Inside an alternator's 3 mm rear wall, this part insulates two M5 cup head bolts with 5 mm square necks, which serve as control terminals, and holds them from turning while their nuts are tightened from outside. The bolts pass 9 mm holes on a radius of 42.5 mm from the shaft's axis, 16 degrees to each side of a centre line, and each clamps a lug 14 mm across and 0.8 mm thick with an 8.4 mm hole; other insulators enter the holes from outside by 1.3 mm. A live heat sink, about 0.13 kg with its diodes and studs, crosses the centre line 9.8 mm above the wall and needs a rest there against 10 g, at up to 140 °C, where the sink's thermal switch stops the current; 20,000 a year.

One piece for both bolts can't turn, because it sits in two holes. That lets it hold the square necks with no tool inside the housing. BMC, pressed in a heated mould, stays hard at 140 °C under a clamped joint.

The base is a 2.3 mm plate, 16.5 mm wide, that runs straight from bolt to bolt. Under each bolt a spigot, 8.6 mm across and 1.3 mm long, enters the wall's 9 mm hole. On top, a 14 mm round seat lifts the lug by 1 mm, and a 5.6 mm square pocket takes the neck. The pocket is 3.3 mm deep and clears the neck by 0.3 mm on each side.

Between the seats stands a barrier, 3 mm thick and 14 mm long. Its top is 9.8 mm above the wall, so the heat sink rests on it; 10 g on 0.13 kg is only 13 N. It also stands between the lugs.

The model, in FreeCAD:

```python
"""Terminal block."""

from math import cos, radians, sin, tan

import FreeCAD as App
import Part
from FreeCAD import Vector

DRAFT = 1
EDGE_R = 0.8
TERMINAL_R = 42.5
INNER_SPREAD = 16
BUSH_D, BUSH_T = 16, 2.3
BUSH_SPIGOT_D = 8.6
BUSH_SPIGOT_L = 1.3
NECK_PLAY, GATE_SEAT_H, BARRIER_T = 0.6, 1, 3  # the studs' square necks keep them from turning
GATE_LUG = (1.6, 14, 2.4, 8.4, 0.8, 14, 1.3, 5)  # it passes over the stud's square neck
NUT = {3: (5.5, 5), 4: (7, 3.2), 5: (8, 4), 6: (10, 5.2), 10: (16, 8.4), 14: (22, 8)}
WASHER = {5: (5.3, 10, 1), 6: (6.4, 11.5, 0.8)}
CONE_WASHER = {4: (4.3, 9, 1), 5: (5.3, 11, 1.2), 6: (6.4, 14, 1.5)}  # DIN 6796, pressed flat, on the joints that carry current
Z = Vector(0, 0, 1)


def polar(r, angle):
    return r * cos(radians(angle)), r * sin(radians(angle))


def slope(angle):
    return tan(radians(angle))


def drafted_cone(r, height, z=0):
    return Part.makeCone(r, r - height * slope(DRAFT), height, Vector(0, 0, z))


def drafted_slot(spacing, r, height):
    """A drafted slot along y, with its end arcs' centres spacing apart."""
    top, y = r - height * slope(DRAFT), spacing / 2
    end = Part.makeCone(r, top, height, Vector(0, y, 0), Z, 180)
    section = Part.makePolygon([Vector(-r, -y, 0), Vector(r, -y, 0), Vector(top, -y, height),
                                Vector(-top, -y, height), Vector(-r, -y, 0)])
    middle = Part.Face(section).extrude(Vector(0, spacing, 0))
    return middle.multiFuse([end, end.rotated(Vector(), Z, 180)]).removeSplitter()


SIDES = (-1, 1)
GATE_STUDS = [App.Placement(Vector(*polar(TERMINAL_R, s * INNER_SPREAD), 0),
                            App.Rotation(Z, s * (INNER_SPREAD + 90))) for s in SIDES]
SINK_FOOT = BUSH_T + WASHER[6][2] + NUT[6][1] + CONE_WASHER[6][2]  # its legs stand so far off the wall


def neck_hole(thread, z, inset=0):
    """For the square neck of a bolt to DIN 603."""
    c = (thread + NECK_PLAY) / 2 - EDGE_R
    centres = [(c, c), (-c, c), (-c, -c), (c, -c)]
    arcs = [Part.makeCircle(EDGE_R - inset, Vector(x, y, z), Z, 90 * i, 90 * (i + 1))
            for i, (x, y) in enumerate(centres)]
    edges = []
    for i, arc in enumerate(arcs):
        following = arcs[(i + 1) % 4]
        edges += [arc, Part.makeLine(arc.Vertexes[-1].Point, following.Vertexes[0].Point)]
    return Part.Wire(edges)


thread = 5
seat = BUSH_T + GATE_SEAT_H
pocket = Part.makeLoft([neck_hole(thread, 0, seat * slope(DRAFT / 2)), neck_hole(thread, seat)], True, True)
stud = polar(TERMINAL_R, INNER_SPREAD)

plate = drafted_slot(2 * stud[1], (BUSH_D + 0.5) / 2, BUSH_T).translated(Vector(stud[0], 0, 0))
# barrier between the lugs, on which the heat sink rests
barrier = drafted_slot(GATE_LUG[1] - BARRIER_T, BARRIER_T / 2, SINK_FOOT - BUSH_T)
barrier = barrier.rotated(Vector(), Z, 90).translated(Vector(stud[0], 0, BUSH_T))
lug = drafted_cone(GATE_LUG[1] / 2, GATE_SEAT_H, BUSH_T)
lugs = [lug.transformed(p.toMatrix()) for p in GATE_STUDS]
part = plate.multiFuse([barrier] + lugs).removeSplitter()
part = part.makeFillet(0.4, [e for e in part.Edges if abs(e.CenterOfMass.z - BUSH_T) < 0.01])

# spigots, with bores that open into the pockets
bore, spigot_r = thread / 2 + 0.1, BUSH_SPIGOT_D / 2
bush_l = BUSH_T + BUSH_SPIGOT_L
foot = Vector(0, 0, -BUSH_SPIGOT_L)
spigot = Part.makeCone(spigot_r - BUSH_SPIGOT_L * slope(DRAFT), spigot_r, BUSH_SPIGOT_L, foot)
hole = Part.makeCone(bore, bore + bush_l * slope(DRAFT), bush_l, foot)
part = part.multiFuse([spigot.transformed(p.toMatrix()) for p in GATE_STUDS]).removeSplitter()
for p in GATE_STUDS:
    part = part.cut(hole.transformed(p.toMatrix()))
    part = part.cut(pocket.transformed(p.toMatrix()))

result = part.removeSplitter()
Part.show(result)
```
